Three equal pins join each drive wheel's sprung arm to its two support plates in a delivery robot. One is the arm's pivot, one its travel stop, and one holds the spring damper.

- The plates are 3 mm thick and 50.8 mm apart over their outsides, with reamed 10 mm holes.
- As pivot, the pin runs in two plastic bushes of 10 mm bore, whose middles lie 3.9 mm inside those of the plates. Each end carries up to 750 N while the arm swings by a few degrees.
- As damper pin it passes a 44.3 mm wide eye, which loads it with 540 N.
- It goes in from the wheel's side and must come out again for repair with hand tools.
- A wall stands 5.6 mm beyond the far plate.
- Damp, with some dirt.
- 12,000 a year.

Both load cases bend the pin: 750 N x 3.9 mm = 2.9 N m at the pivot, and 3.5 N m under the damper's wide eye. A 10 mm pin has 97 mm3 of section modulus, so it sees at most 36 MPa. Wear in the bushes matters more than strength. I turn it from C45 and grind it to 9.96 mm, which slides into the reamed holes and gives the plastic a smooth surface. It is blackened.

A 14 mm head, 2 mm thick, stops it on the wheel's side. At the far end an E-clip sits in an 8 mm groove, which begins 0.5 mm beyond the plate so that the clip always goes on. The tail ends 4 mm past the plate, 1.6 mm short of the wall. A 0.6 mm chamfer leads the pin through plates and bushes.

The part in FreeCAD (millimetres):

```python
"""Pivot pin."""

import FreeCAD as App
import Part
from FreeCAD import Vector

SUPPORT_W = 50.8
PIN_D = 10
PIN_HEAD = 2
PIN_TAIL = 3.5
CLIP_PLAY = 0.5
CLIPS = {10: (8, 16, 1), 8: (6, 12, 0.7)}  # DIN 6799 by pin: groove, outside, thickness


def revolved(*points):
    """A solid of revolution about z through these corners: (radius, z)."""
    corners = [Vector(r, 0, z) for r, z in points]
    section = Part.Face(Part.makePolygon(corners + corners[:1]))
    return section.revolve(Vector(0, 0, 0), Vector(0, 0, 1), 360)


def pin_outline(d, grip):
    """Corners (radius, z) of a headed pin from its tip; the head bears at z = 0, and the clip's groove begins past the grip."""
    r, (groove, _, clip), start = d / 2 - 0.02, CLIPS[d], grip + CLIP_PLAY
    tip = start + PIN_TAIL
    return [(r - 0.6, tip), (r, tip - 0.6), (r, start + clip + 0.05), (groove / 2, start + clip + 0.05), (groove / 2, start), (r, start), (r, 0), (d / 2 + 2, 0), (d / 2 + 2, -PIN_HEAD)]


d = PIN_D
grip = SUPPORT_W

outline = pin_outline(d, grip)
pin = revolved((0, outline[0][1]), *outline, (0, -PIN_HEAD))

result = pin
Part.show(result)
```
